- Job: carry the pull of an air swing clamp from a bridge on top of its rod down to the rim of a workpiece.
- Datum: the rod's axis, on the plate that the clamp stands on; X points along the arm.
- The bridge is 12 wide. Its underside lies at height 108, with two M3 screws at x = 27, y = ±3.
- Below, a rubber pad 10 across and 6 thick, with an M3x6 stud, presses on a rim at height 24, at x = 41.
- The arm turns 30 degrees round the clamp's body, which is 24 x 36 with corners rounded to 1.5 and 65 high.
- When shut, a screwdriver's nose works at x = 48.8, y = 23.5. Keep a radius of 17 round it free.
- Pull: up to 132 N.
- Dry assembly hall; 80 pieces a year.

The arm has to pass the corner of the clamp's body as it swings. That corner reaches 21.1 mm from the rod's axis, so I put the upright's inner face at 22, which leaves 0.9.

The upright is 10 deep and 12 wide, as wide as the bridge. The pad sits 14 mm outside its middle, so it bends with 132 x 14 = 1,850 Nmm, about 10 MPa with the direct load. Aluminium 6061 is ample, and a light arm swings more gently.

At the top the pull tries to tip the arm about its outer edge. The two screws together take 132 x 9 / 5 = 240 N, which M3 threads 8 deep hold easily.

The foot slants out to a toe that ends at x = 45. Its nearest corner stays 17.9 mm from the screwdriver's axis. The profile is flat, so it is milled from 12 mm plate, and the three threads follow from the two ends.

CAD program (CadQuery, mm):

```python
"""Clamp arm. Upright and finger; the pad under its toe presses on the rim of the workpiece's dish."""

import math
import cadquery as cq

NEST_H = 13
CLAMP_ROD = 108
CLAMP_REACH = 41
UPRIGHT = (22, 32)
FINGER = 12
FINGER_SCREWS = ((27, -3), (27, 3))
CLAMP_PAD = (10, 6)
PITCH = {3: 0.5, 4: 0.7, 5: 0.8, 6: 1, 8: 1.25, 10: 1.5}


def tapped(d, depth):
    """Threads at their major diameter; a blind one has its core hole and drill point below."""
    core, end = round(d - PITCH[d], 1) / 2, depth + 2 * PITCH[d]
    point = end + core * math.tan(math.radians(20))
    return (
        cq.Workplane("XZ")
        .polyline([(0, 0), (d / 2, 0), (d / 2, -depth), (core, -depth), (core, -end), (0, -point)])
        .close()
        .revolve(360, (0, 0, 0), (0, 1, 0))
    )


DISH_RIM = NEST_H + 11
PAD_AT = (CLAMP_REACH, 0, DISH_RIM + CLAMP_PAD[1])

(back, face), toe, tip = UPRIGHT, PAD_AT[2], CLAMP_REACH + 4

arm = (
    cq.Workplane("XZ")
    .polyline([
        (back, CLAMP_ROD), (back, toe + 14), (tip - 10, toe), (tip, toe),
        (tip, toe + 9), (face, toe + 22), (face, CLAMP_ROD),
    ])
    .close()
    .extrude(FINGER / 2, both=True)
    .edges(cq.selectors.NearestToPointSelector((face, 0, toe + 22)))
    .fillet(4)
)

for x, y in FINGER_SCREWS:
    arm = arm.cut(tapped(3, 8).translate((x, y, CLAMP_ROD)))
arm = arm.cut(tapped(3, 7).rotate((0, 0, 0), (1, 0, 0), 180).translate(PAD_AT))

result = arm
```
